The seal we need moves with the piston in a pipette's cylinder and is the only thing that keeps air in above the sample. Any slack in it becomes a volume error.

The bore is Ø10.1, reamed plastic, greased. Take the piston's lower end as z = 0. It has a knob, Ø3.6 at the end, widening to Ø4.7 at z = 0.7 and ending at z = 1.3; then a Ø3.6 neck; then a land of Ø6.5 whose underside is at z = 2.8. At the bottom of the stroke the cylinder's floor is 1.29 mm below z = 0. At the top, the straight bore ends at z = 4.3.

Stroke is up to 15.6 mm. Filling makes a suction of about 1 kPa below the seal. The spring that returns the piston has only 5 N at the top, so drag must be far less.

The seal is autoclaved at 121 °C and meets ethanol vapour. Yearly need: 50,000.

A ring on the piston would leave a second leak path along the shank. I make the seal a closed cap instead, so the lip in the bore is the only sealing line. Its floor is 1 mm thick and clears the cylinder's floor by 0.29 mm.

The cap snaps over the knob. Its collar is 1.6 mm long in a 1.5 mm gap, so it is nipped endwise and cannot shift when the stroke reverses.

The lip is Ø10.4, pressed 0.15 mm into the bore all round. A groove behind it lets it bend, which keeps the drag low. It opens upward, so during filling the outside air pushes it against the bore. Below it a heel of Ø9.98 guides the piston with 0.06 mm of play, less than the lip's press.

FKM at 70 Shore A, in a peroxide-cured grade, takes the steam and ethanol. The rubber mould parts at the lip's end face, so flash stays off the sealing edge.

The part in build123d (millimetres):

```python
"""Piston seal. A closed cap over the piston's knob: its lip is the only sealing line, and its heel guides the piston"""

from build123d import *

BORE = 10.1
SHANK_R = 1.8
KNOB_R = 2.35
KNOB_H = 1.3
LAND_R = 3.25
LAND_Z = 2.8
LIP_PRESS, LIP_TOP, SEAL_NIP = 0.15, 2.5, 0.1  # the seal, 70 Shore A and greased: its lip in the bore, its collar between knob and land


def spin(points, mode=Mode.ADD):
    """Revolves a profile of (radius, height) about Z."""
    with BuildSketch(Plane.XZ) as profile:
        with BuildLine():
            Polyline(*points, close=True)
        make_face()
    return revolve(profile.sketch, Axis.Z, mode=mode)


heel, lip, top = BORE / 2 - 0.06, BORE / 2 + LIP_PRESS, LAND_Z + SEAL_NIP
with BuildPart() as seal:
    spin([(0, -1), (heel - 0.4, -1), (heel, -0.5), (heel, 0.7), (lip, LIP_TOP - 0.25), (lip - 0.1, LIP_TOP), (lip - 0.85, LIP_TOP), (heel - 0.95, 0.2),
          (LAND_R, 0.2), (LAND_R - 0.1, top), (SHANK_R - 0.05, top), (SHANK_R - 0.05, KNOB_H), (KNOB_R, KNOB_H), (KNOB_R, 0.7), (SHANK_R, 0), (0, 0)])

result = seal.part
```
